A spraying drone's 10 litres of crop chemical ride in this part, 300 a year, which hangs under the body and stands on four legs, so a 3 g landing at 25 kg passes through it. From the body's axis, with z = 0 at the lowest point: six M5 screws enter from above at z = 151, radius 165, from 30 degrees on; legs seat at z = 26, at 36 degrees and each quarter turn, with M5 screws at radii 123 and 163, 27 to either side; pump and sensors hang at z = 12 from eight M4 screws; a 68 mm filler neck sits at y = 262, z = 134 and a 30 mm outlet at (-66, -33), z = 0. Boom sockets 20 mm wide and their hoses cross the top along x, down to z = 126, a hose and leads rise through the middle, and the pilot must see the level.

HDPE stands crop chemicals, and the natural grade lets the level show through. It must be UV-stabilised, since plain natural HDPE turns brittle in the sun. Rotational moulding makes the hollow shape in one piece, without a seam, in a mould that 300 a year can pay for.

The tank is 396 mm across with a 3 mm wall. Its main features follow the neighbours:

- a channel 26 mm wide and 29 mm deep across the top for booms and hoses;
- a well through the middle, 56 mm wide at the floor and opening upward, for hose and leads;
- a bulge behind the body that carries the filler neck in reach;
- a curved sump, 12 mm deep, that ends at the outlet so that little liquid stays behind;
- a sight groove in the front.

Every screw gets a blind moulded pocket for a heat-set insert, so no thread pierces the wall. The channel and the legs' seats have 3 degrees of draft. The volume, about 10 litres below the neck, must be checked by filling.

The sight groove doesn't show a full tank. Above z = 119, inside the channel's floor, the air in the front half can't reach the neck, so the level in the groove stops there, at about 9.5 litres, while the rear half fills on. A full mark therefore stands on the rear half's round side wall, beside the bulge, at z = 131: a raised line 24 mm long, 2 mm wide and 0.8 mm high. The bulge itself can't carry it, since z = 131 is the inside of its roof. The line is engraved in the mould last, at the height that the first tank's filling gives for 10 litres. As a tank cools, its side wall shrinks inward by about 2 mm and so clears the engraving.

The part in FreeCAD (millimetres):

```python
"""Tank."""

import math
import FreeCAD as App
import Part
from FreeCAD import Vector


def sin(angle):
    return math.sin(math.radians(angle))


def cos(angle):
    return math.cos(math.radians(angle))


def tan(angle):
    return math.tan(math.radians(angle))


def place(x, y, z=0, turn=0):
    """A place that is then turned about the tank's axis."""
    return App.Placement(Vector(), App.Rotation(Vector(0, 0, 1), turn)) * App.Placement(Vector(x, y, z), App.Rotation())


FLIP = App.Placement(Vector(), App.Rotation(Vector(1, 0, 0), 180))
BELLY_Z = 244  # underside of the body above the soles
TANK_BOLT_R = 165
TANK_Z, TANK_R, TANK_BILGE, TANK_SHOULDER = 92, 198, 62, 10
INSERT_FLANGE_T = 1
TANK_H = BELLY_Z - TANK_Z - INSERT_FLANGE_T
TANK_WALL, TANK_EDGE_R, TANK_DRAFT, TANK_FLOOR = 3, 6, 3, 12
TANK_TURN = -9  # the legs' square pattern and the sight groove are turned this far about the axis; the nose is at -y
SIGHT_W, SIGHT_DEPTH, SIGHT_TOP = 28, 5, 134
FULL_Z, FULL_TURN, FULL_SPAN, FULL_W, FULL_RISE = 131, 68, 7, 2, 0.8  # full mark beside the bulge, as the front groove stops at 9.5 litres; the first tank's filling sets its height
CHANNEL_W, CHANNEL_DEPTH = 26, 29  # for the booms and their hoses
WELL = [(28, TANK_FLOOR), (32, 45), (105, 70), (125, TANK_H)]  # radius and height of the way for hose and leads; it opens out to leave 10 litres under the filler neck
SUMP_W, SUMP_SPAN, SUMP_DRAFT = 55, 45, 10  # a curved trough that ends at the outlet
FILLER_Y = 262
FILLER_W = 100
FILLER_H = 60
FILLER_TOP = 134
NECK_D = 68
OUTLET_AT = (-66, -33)
OUTLET_D = 30
LEG_TURNS = [45 + TANK_TURN + 90 * k for k in range(4)]
LEG_SEAT_Z = 118
LEG_TONGUE_W = 70
LEG_TONGUE = (114, 180)
LEG_BOLT_RS, LEG_BOLT_Y = (123, 163), 27  # four screws round the leg's root
PUMP_AT = (19, 74)
PUMP_FEET = [(x, y) for x in (-44, 0) for y in (-26, 26)]
FLOW_AT = (-84, 55)
FLOW_FEET = [(-23, 0), (23, 0)]
LEVEL_AT, LEVEL_FEET = (98, -8), [(0, -20), (0, 20)]
INSERT_D = {3: 4, 4: 7, 5: 8}
POCKET_L = {4: 8, 5: 11}


def ring(count, radius, start=0):
    return [(radius * cos(start + 360 * k / count), radius * sin(start + 360 * k / count)) for k in range(count)]


def around(centre, points):
    return [(centre[0] + x, centre[1] + y) for x, y in points]


TANK_BOLTS = ring(6, TANK_BOLT_R, 30)
LEG_HOLES = [(r, side * LEG_BOLT_Y) for r in LEG_BOLT_RS for side in (-1, 1)]
LEG_BOLTS = [place(r, y, LEG_SEAT_Z - TANK_Z, turn) * FLIP for turn in LEG_TURNS for r, y in LEG_HOLES]  # in the tank
UNDER_BOLTS = around(PUMP_AT, PUMP_FEET) + around(FLOW_AT, FLOW_FEET) + around(LEVEL_AT, LEVEL_FEET)
NECK, OUTLET = Vector(0, FILLER_Y, FILLER_TOP), Vector(*OUTLET_AT, 0)  # in the tank


def creases(solid):
    """The edges at which two faces meet at an angle."""
    found = []
    for edge in solid.Edges:
        if edge.Degenerated:
            continue
        middle = edge.valueAt(edge.getParameterByLength(edge.Length / 2))
        normals = [face.normalAt(*face.Surface.parameter(middle)) for face in solid.ancestorsOfType(edge, Part.Face)]
        if math.degrees(normals[0].getAngle(normals[-1])) > 5:
            found.append(edge)
    return found


def tank_pockets():
    """The blind pockets for the inserts: (place with z out of the tank, thread)."""
    return [(place(x, y, TANK_H), 5) for x, y in TANK_BOLTS] + [(bolt, 5) for bolt in LEG_BOLTS] + [(place(x, y, TANK_FLOOR) * FLIP, 4) for x, y in UNDER_BOLTS]


def rounded_block(length, width, height, radius):
    block = Part.makeBox(length, width, height, Vector(-length / 2, -width / 2, -height / 2))
    return block.makeFillet(radius, block.Edges)


def drafted_block(length, width, height, radius):
    """Its top is at z = 0, and it widens downward."""
    wires = []
    for z in (0, -height):
        x, y = length / 2 - z * tan(TANK_DRAFT), width / 2 - z * tan(TANK_DRAFT)
        wires.append(Part.makePolygon([Vector(-x, -y, z), Vector(x, -y, z), Vector(x, y, z), Vector(-x, y, z), Vector(-x, -y, z)]))
    block = Part.makeLoft(wires, True, True)
    return block.makeFillet(radius, [e for e in block.Edges if e.CenterOfMass.z > -height + 0.01])


def tank_section(wall):
    # each arc: centre, directions to its start and end, radius
    bilge = Vector(TANK_R - TANK_BILGE, 0, TANK_BILGE)
    reach, drop = TANK_BILGE - TANK_SHOULDER, TANK_BILGE - TANK_FLOOR - TANK_SHOULDER
    out = Vector(math.sqrt(reach ** 2 - drop ** 2), 0, -drop) * (1 / reach)
    arcs = [
        (bilge + out * reach, Vector(0, 0, -1), out, TANK_SHOULDER - wall),
        (bilge, out, Vector(1, 0, 0), TANK_BILGE - wall),
    ]
    points = [Vector(r, 0, z) for r, z in [(TANK_R, TANK_FLOOR), (TANK_R, TANK_H)] + WELL[::-1]]
    for k in range(1, len(points)):
        corner = points[k]
        a = (points[k - 1] - corner).normalize()
        b = (points[(k + 1) % len(points)] - corner).normalize()
        half = a.getAngle(b) / 2
        centre = corner + (a + b).normalize() * (TANK_SHOULDER / math.sin(half))
        start = corner + a * (TANK_SHOULDER / math.tan(half))
        end = corner + b * (TANK_SHOULDER / math.tan(half))
        convex = a.cross(b).y > 0
        arcs.append((centre, (start - centre) * (1 / TANK_SHOULDER), (end - centre) * (1 / TANK_SHOULDER), TANK_SHOULDER - wall if convex else TANK_SHOULDER + wall))

    curves = [(c + a * r, c + (a + b).normalize() * r, c + b * r) for c, a, b, r in arcs]
    edges = []
    for curve, following in zip(curves, curves[1:] + curves[:1]):
        edges.append(Part.Arc(*curve).toShape())
        if (following[0] - curve[2]).Length > 0.001:
            edges.append(Part.makeLine(curve[2], following[0]))
    return Part.Face(Part.Wire(edges))


def sump_outline(half, z):
    radius, start = math.hypot(*OUTLET_AT), math.degrees(math.atan2(OUTLET_AT[1], OUTLET_AT[0]))
    middle, end = start + SUMP_SPAN / 2, start + SUMP_SPAN

    def polar(r, angle):
        return Vector(r * cos(angle), r * sin(angle), z)

    first_tip = polar(radius, start) + Vector(sin(start), -cos(start), 0) * half
    last_tip = polar(radius, end) + Vector(-sin(end), cos(end), 0) * half
    outer, inner = radius + half, radius - half
    return Part.Wire([
        Part.Arc(polar(outer, start), polar(outer, middle), polar(outer, end)).toShape(),
        Part.Arc(polar(outer, end), last_tip, polar(inner, end)).toShape(),
        Part.Arc(polar(inner, end), polar(inner, middle), polar(inner, start)).toShape(),
        Part.Arc(polar(inner, start), first_tip, polar(outer, start)).toShape(),
    ])


def sump(wall):
    half = SUMP_W / 2 + TANK_FLOOR * tan(SUMP_DRAFT) - wall / cos(SUMP_DRAFT)
    low = half - (2 * TANK_FLOOR - wall) * tan(SUMP_DRAFT)
    trough = Part.makeLoft([sump_outline(half, 2 * TANK_FLOOR), sump_outline(low, wall)], True, True)
    return trough.makeFillet(TANK_EDGE_R - wall, [e for e in trough.Edges if abs(e.CenterOfMass.z - wall) < 0.01])


def filler_bulge(wall):
    top, bottom = FILLER_TOP - wall, FILLER_TOP - FILLER_H + wall
    r, near, far = FILLER_W / 2 - wall, FILLER_Y - 80, FILLER_Y
    outline = Part.Wire([
        Part.Arc(Vector(r, far, top), Vector(0, far + r, top), Vector(-r, far, top)).toShape(),
        Part.makeLine(Vector(-r, far, top), Vector(-r, near, top)),
        Part.Arc(Vector(-r, near, top), Vector(0, near - r, top), Vector(r, near, top)).toShape(),
        Part.makeLine(Vector(r, near, top), Vector(r, far, top)),
    ])
    filler = Part.Face(outline).extrude(Vector(0, 0, bottom - top))
    filler = filler.makeFillet(30 - wall, [e for e in filler.Edges if abs(e.CenterOfMass.z - bottom) < 0.01])
    return filler.makeFillet(TANK_SHOULDER - wall, [e for e in filler.Edges if abs(e.CenterOfMass.z - top) < 0.01])


def tank_skin(wall):
    """The tank as it leaves the mould, before its ports are cut, or the same shape so far inside it."""
    skin = tank_section(wall).revolve(Vector(0, 0, 0), Vector(0, 0, 1), 360)
    skin = skin.fuse(sump(wall)).removeSplitter()
    skin = skin.makeFillet(3 + wall, creases(skin))
    skin = skin.fuse(filler_bulge(wall)).removeSplitter()  # behind the body, between the rear arms
    skin = skin.makeFillet(5 + wall, creases(skin))

    # channel for the booms and their hoses
    channel = drafted_block(3 * TANK_R, CHANNEL_W + 2 * wall, 2 * CHANNEL_DEPTH, 6 + wall)
    skin = skin.cut(channel.transformed((place(0, 0, TANK_H - CHANNEL_DEPTH - wall) * FLIP).toMatrix()))

    # seats of the legs
    seat = drafted_block(120 + 2 * wall, LEG_TONGUE_W + 8 + 2 * wall, 40, 3 + wall)
    skin = skin.cut([seat.transformed(place(LEG_TONGUE[0] + 58, 0, LEG_SEAT_Z - TANK_Z + wall, turn).toMatrix()) for turn in LEG_TURNS])

    # sight groove
    groove = rounded_block(40 + 2 * wall, SIGHT_W + 2 * wall, 2 * (SIGHT_TOP + wall), SIGHT_DEPTH + 1 + wall)
    skin = skin.cut(groove.transformed(place(TANK_R + 20 - SIGHT_DEPTH, 0, 0, TANK_TURN - 90).toMatrix()))

    skin = skin.makeFillet(TANK_EDGE_R - wall, creases(skin))

    pins = []
    for pocket, thread in tank_pockets():
        depth = POCKET_L[thread] + wall
        pin = Part.makeCylinder(INSERT_D[thread] / 2 + wall, 2 * depth, Vector(0, 0, -depth))
        if wall:
            pin = pin.makeFillet(wall, [e for e in pin.Edges if isinstance(e.Curve, Part.Circle)])
        pins.append(pin.transformed(pocket.toMatrix()))
    return skin.cut(pins)


tank = tank_skin(0).cut(tank_skin(TANK_WALL))

# full mark
r1, r2 = TANK_R - FULL_RISE, TANK_R + FULL_RISE
z1, z2 = FULL_Z - FULL_W / 2, FULL_Z + FULL_W / 2
mark = Part.Face(Part.makePolygon([Vector(r1, 0, z1), Vector(r2, 0, z1), Vector(r2, 0, z2), Vector(r1, 0, z2), Vector(r1, 0, z1)]))
mark.rotate(Vector(0, 0, 0), Vector(0, 0, 1), FULL_TURN - FULL_SPAN / 2)
tank = tank.fuse(mark.revolve(Vector(0, 0, 0), Vector(0, 0, 1), FULL_SPAN)).removeSplitter()

for port, d in ((NECK, NECK_D), (OUTLET, OUTLET_D)):
    tank = tank.cut(Part.makeCylinder(d / 2, 3 * TANK_WALL, port - Vector(0, 0, 1.5 * TANK_WALL)))

result = tank
Part.show(result)
```
